A folding sunshade frame has a lap joint in each front leg, and this piece is its fixed lower half. Take the joint's middle as datum. The leg, an aluminium tube of 42 mm with a 5 mm wall, ends 80 mm below it. The upper half lies on a flat face parallel to the leg's axis and 1 mm inboard of it; its shoulder is 70 mm above the datum, and it swings 143° forward about the middle bolt. Three M12 x 20 bolts come from inboard at -48, 0 and +48 mm, their heads seated 7.5 mm above the face. The outer two are removed at every fold. The outboard side must stay smooth, and the joint carries an estimated 41 Nm of sideways bending, with the roof sharing the load, in salt spray. 1000 a year.

Bolts that come out at every fold would wear threads cut in aluminium. The holes are therefore tapped 14.3 mm for M12 stainless wire inserts, which can be renewed. The bolts reach 12.5 mm below the face, the thread goes 17 mm deep and the drill 19.7 mm. That leaves 1.3 mm of metal outboard at the thinnest place, so the smooth side stays closed. The holes must be finished with a flat-bottomed drill: an ordinary drill's point is 3.8 mm long and would break through the 2.3 mm left at the hole's middle.

The piece is turned and milled from 42 mm 6061-T6 bar, which welds to the leg. Its spigot is 31.4 mm in a 32 mm bore and 20 mm long. A 4.5 mm bevel lets the weld reach almost through the tube's wall.

The tip is rounded to 69 mm about the middle bolt. A square end would have corners at 72 mm, and the upper half's shoulder, 70 mm away, would strike them as it swings.

Bending pulls the outer bolt over a lever of about 117 mm to the far end of the lap: 41 Nm makes only 350 N.

CAD program (FreeCAD, mm):

```python
"""Long lower tongue."""

import math

import FreeCAD as App
import Part
from FreeCAD import Vector

TUBE_D = 42
LEG_WALL = 5
TUBE_R = TUBE_D / 2
SPIGOT, SPIGOT_PLAY = 20, 0.6  # length in the tube, and play in a raw bore next to a bend
ROOT_FACE = 0.5  # what the weld bevel leaves of a shoulder under the wall; the bead that fills the bevel is left out
CHAMFER = 0.8
LONG_LAP = 140
LONG_HOLES = (-48, 0, 48)
SHOULDER = 10
TIP_GAP = 1
FLAT = 1  # the flats lie off the axis, which gives the blind threads more depth
INSERT_D = 14.3
M12 = dict(tap=INSERT_D, core=12.5, tapped=17, drilled=19.7)  # depths

# The origin is the lap's middle, the spigot points to -z, and the bolts come from +y.
root, tip = -LONG_LAP / 2 - SHOULDER, LONG_LAP / 2 - TIP_GAP
# The diameter that goes into a tube of this wall, and the bevel that lets the weld reach its root.
spigot, bevel = TUBE_D - 2 * LEG_WALL - SPIGOT_PLAY, LEG_WALL - ROOT_FACE

# the tip is crowned about the middle bolt, so that the upper half's shoulder swings past it
crown = math.asin(TUBE_R / tip)
outline = Part.makePolygon([
    Vector(0, 0, tip),
    Vector(0, 0, root - SPIGOT),
    Vector(spigot / 2 - CHAMFER, 0, root - SPIGOT),
    Vector(spigot / 2, 0, root - SPIGOT + CHAMFER),
    Vector(spigot / 2, 0, root),
    Vector(TUBE_R - bevel, 0, root),
    Vector(TUBE_R, 0, root + bevel),
    Vector(TUBE_R, 0, tip * math.cos(crown)),
])
arc = Part.Arc(
    Vector(TUBE_R, 0, tip * math.cos(crown)),
    Vector(tip * math.sin(crown / 2), 0, tip * math.cos(crown / 2)),
    Vector(0, 0, tip),
).toShape()
profile = Part.Face(Part.Wire(outline.Edges + [arc]))
half = profile.revolve(Vector(0, 0, 0), Vector(0, 0, 1), 360)

half = half.cut(Part.makeBox(2 * TUBE_D, TUBE_D, LONG_LAP + 1, Vector(-TUBE_D, FLAT, -LONG_LAP / 2)))

for z in LONG_HOLES:
    start = Vector(0, FLAT, z)
    half = half.cut(Part.makeCylinder(M12["tap"] / 2, M12["tapped"], start, Vector(0, -1, 0)))
    half = half.cut(Part.makeCylinder(M12["core"] / 2, M12["drilled"], start, Vector(0, -1, 0)))

result = half.removeSplitter()
Part.show(result)
```
